Three power packages in a mains inverter lose an estimated 36 W, and this part cools them. In mm: x from its middle, y from the mounting face into the part, z from the circuit board's top.

- Packages: M3 at z 20. Two TO-247 at x 2 and -22, a GBU bridge at x 31, a TO-220 thermal switch at x -39. The power packages' live leads are bare up to about z 5, just ahead of the face.
- Board: M3 from below at y 12, x ±18, 4 and -36.
- Stay to the housing: underside at z 89, M3 at y 3, x 25 and 39.
- Room: x ±80, y up to 30.
- A 60 mm fan blows along x; assume 25 W/m²K. The switch opens at 85 °C.
- The part is earthed and must stay firm when the unit is set down hard.
- Dusty garages, IP20 housing.
- Quantity: 3,000 a year.

One section can hold the packages, spread their heat and stand on the board, so I extrude it in 6063-T6 aluminium, then saw, drill and tap it. The packages stand in a row 86 mm long, and the piece is 90 mm.

Eleven fins, 2 mm thick, run with the air and stand 20 mm beyond the base. They expose about 11 x 2 x 20 x 90 = 39,600 mm². The rise is 36 / (25 x 0.0396) = 36 K, so the switch stays closed in air up to about 49 °C. Gaps of 6 mm make the fins 3.3 times as deep as the gaps are wide, which is easy on the die.

The base is 6 mm thick. That gives the package screws 4.2 to 6 mm of thread and leaves 1.5 mm of metal either side of the stay's holes. It starts 7 mm above the board, with a bevelled edge, to keep earthed metal off the live leads. Only a 10 mm wide foot, set 7 mm back, reaches the board and takes its four screws.

CAD program (CadQuery, mm):

```python
"""Heat sink."""

import cadquery as cq

SINK_Y, SINK_L, SINK_BASE, SINK_LIFT, SINK_BEVEL, SINK_FOOT = 10, 90, 6, 7, 2, (7, 17)
SINK_FINS, SINK_PITCH, SINK_FIN, SINK_DEPTH = 11, 8, 2, 26
SINK_H, TAB_Z, PAD_T = SINK_FINS * SINK_PITCH + SINK_FIN / 2, 20, 0.3
SINK_POSTS, SINK_PINS = ([(x, SINK_Y + sum(SINK_FOOT) / 2) for x in row] for row in ((18, -18), (4, -36)))  # its screws from the chassis, and from the board
STAY_DEPTH = 9
STAY_HOLES = [(x, SINK_Y + SINK_BASE / 2) for x in (25, 39)]
TO247, GBU, TO220 = (16, 5, 21, 6, 3, 5.45, 2.4, 1.5), (22, 3.5, 18.5, 3.7, 4, 5.08, 2, 1.6), (10, 4.5, 15.5, 3, 2, 5.08, 2.5, 1.1)
ON_SINK = {"Q1": (TO247, 2, PAD_T), "Q2": (TO247, -22, PAD_T), "D1": (GBU, 31, 0), "SW1": (TO220, -39, 0)}  # package, x, pad

sink = (
    cq.Workplane("YZ")
    .moveTo(SINK_BASE / 2, (SINK_LIFT + SINK_H) / 2)  # the base stands clear of the live leads
    .rect(SINK_BASE, SINK_H - SINK_LIFT)
    .extrude(SINK_L / 2, both=True)
    .pushPoints([(SINK_DEPTH / 2, SINK_PITCH * (k + 1)) for k in range(SINK_FINS)])
    .rect(SINK_DEPTH, SINK_FIN)
    .extrude(SINK_L / 2, both=True)
    .polyline([(SINK_BASE, SINK_LIFT), (SINK_FOOT[0], 0), (SINK_FOOT[1], 0), (SINK_FOOT[1], SINK_PITCH), (SINK_BASE, SINK_PITCH)])
    .close()
    .extrude(SINK_L / 2, both=True)
)
sink = sink.faces("<Y").edges("<Z").chamfer(SINK_BEVEL)

sink = (
    sink.copyWorkplane(cq.Workplane("XZ"))
    .pushPoints([(x, TAB_Z) for _, x, _ in ON_SINK.values()])
    .hole(3, SINK_BASE + 1)
)
sink = sink.cut(
    cq.Workplane("XY")
    .pushPoints([(x, y - SINK_Y) for x, y in SINK_POSTS + SINK_PINS])
    .circle(1.5)
    .extrude(SINK_PITCH + SINK_FIN)
)
sink = (
    sink.copyWorkplane(cq.Workplane("XY", origin=(0, 0, SINK_H)))
    .pushPoints([(x, y - SINK_Y) for x, y in STAY_HOLES])
    .hole(3, STAY_DEPTH)
)

result = sink
```
